- Holds a removable hatch flush in the side skin of a floor robot, over its blower.
- The skin is 2 mm steel with an opening of 436 × 326 mm.
- The hatch is 432 × 322 mm and 2 mm thick. Its outer face must lie level with the skin's.
- Datum: centre of the opening. Four M4 screws hold the hatch at (±153, ±151) mm. They are driven from outside, and nobody can hold a nut behind.
- With the hatch off, both hands and a spanner must get in: at least 350 × 250 mm clear.
- The hatch weighs about 2 kg. Vibration and dust.
- Needed: 150 a year.

Hatch and skin are equally thick, so a flat frame behind the skin brings both outer faces level with no folds. It is laser cut from 2 mm DC01, the same steel as the skin it is welded to.

At 456 × 346 mm outside it laps the skin by 10 mm all round for the weld. The 382 × 272 mm window gives the hatch a 25 mm border to rest on and still leaves more than the access asked for.

Four 6 mm holes take flush M4 rivet nuts, which need no hand behind them and do not hold the hatch off the frame. Each hole's centre is 15 mm from the window's edge. The window's corners have a 5 mm radius. Frame and skin are powder coated after welding.

CAD program (build123d, mm):

```python
"""Blower hatch frame."""

from build123d import *

T = 2  # skins and cabinets; the inner bend radius is one thickness
NUT_HOLE = {4: 6, 5: 7, 6: 9, 8: 11}
HATCHES = {"Low": (450, 210, (0,), 374, 0), "Tall": (574, 745, (-257, 245), 360, 400), "Corner": (180, 280, (0,), 0, 205), "Blower": (432, 322, (0,), 306, 0), "Rear": (262, 282, (0,), 240, 0)}
HATCH_GAP, HATCH_LAP, HATCH_EDGE = 2, 10, 10


def corners(w, h, x=0, y=0):
    return [(x + a * w / 2, y + b * h / 2) for a, b in ((-1, -1), (1, -1), (1, 1), (-1, 1))]


def figure(points):
    """A polygon; a third number rounds that corner."""
    with BuildSketch() as sketch:
        Polygon(*[p[:2] for p in points], align=None)
        for x, y, r in (p for p in points if len(p) == 3):
            fillet(sketch.vertices().sort_by_distance((x, y, 0))[0], r)
    return sketch.sketch


def slab(points, t, z=0, mode=Mode.ADD, plane=Plane.XY):
    extrude(plane.offset(z) * figure(points), amount=t, dir=plane.z_dir, mode=mode)


def pads(places, w, h, z0, z1, r=0, mode=Mode.ADD, plane=Plane.XY):
    """Rectangles with corner radius r, from z0 to z1."""
    if places:
        with BuildSketch(plane.offset(z0)) as sketch, Locations(*places):
            RectangleRounded(w, h, r) if r else Rectangle(w, h)
        extrude(sketch.sketch, amount=z1 - z0, dir=plane.z_dir, mode=mode)


def rounds(places, d, z0, z1, mode=Mode.ADD, plane=Plane.XY):
    if places:
        with BuildSketch(plane.offset(z0)) as sketch, Locations(*places):
            Circle(d / 2)
        extrude(sketch.sketch, amount=z1 - z0, dir=plane.z_dir, mode=mode)


def holes(places, d, z1=T, z0=0, plane=Plane.XY):
    rounds(places, d, z0, z1, Mode.SUBTRACT, plane)


def windows(places, w, h, z1=T, z0=0, r=0, plane=Plane.XY):
    pads(places, w, h, z0, z1, r, Mode.SUBTRACT, plane)


def flange(a, b, *legs, t=T, ear=0):
    """Folds the edge a to b of a sheet that lies to its left. Each leg is (angle, flat length), upward if positive; ears close a box's corners."""
    a, b = Vector(*a), Vector(*b)
    along = (b - a).normalized()
    low, up, out = a, Vector(0, 0, 1), along.cross(Vector(0, 0, 1))
    parts = []
    for k, (angle, length) in enumerate(legs):
        centre = low + up * (2 * t if angle > 0 else -t)
        edge = Face(Wire.make_polygon([low, low + (b - a), low + (b - a) + up * t, low + up * t]))
        parts.append(Solid.revolve(edge, abs(angle), Axis(centre, -along if angle > 0 else along)))
        turn = Axis((0, 0, 0), -along)
        low, up, out = centre + (low - centre).rotate(turn, angle), up.rotate(turn, angle), out.rotate(turn, angle)
        p, q = low - along * ear * (k == 0), low + (b - a) + along * ear * (k == 0)
        parts.append(Solid.extrude(Face(Wire.make_polygon([p, q, q + up * t, p + up * t])), out * length))
        low += out * length
    add(parts)


def tray(w, h, depth, way=1, t=T, lips=(0, 0, 0, 0)):
    """An open box of these outside sizes, its floor from z = 0 to t, its walls up or down."""
    floor = corners(w - 4 * t, h - 4 * t)
    slab(floor, t)
    for k, lip in enumerate(lips):
        legs = [(90 * way, depth - 4 * t), (-90 * way, lip - t)] if lip else [(90 * way, depth - 2 * t)]
        flange(floor[k], floor[(k + 1) % 4], *legs, t=t, ear=t - 0.3)


ORIGIN = [(0, 0)]


def hatch_screws(kind):
    w, h, _, across, up = HATCHES[kind]
    return (corners(across, h - 2 * HATCH_EDGE) if across else []) + (corners(w - 2 * HATCH_EDGE, up) if up else [])


kind = "Blower"
depth = 0

w, h, *_ = HATCHES[kind]
outside = w + 2 * (HATCH_GAP + HATCH_LAP), h + 2 * (HATCH_GAP + HATCH_LAP)
with BuildPart() as part:
    if depth:
        tray(*outside, depth, -1)
    else:
        pads(ORIGIN, *outside, 0, T, 3)
    windows(ORIGIN, w - 50, h - 50, r=5)
    holes(hatch_screws(kind), NUT_HOLE[4])

result = part.part
```
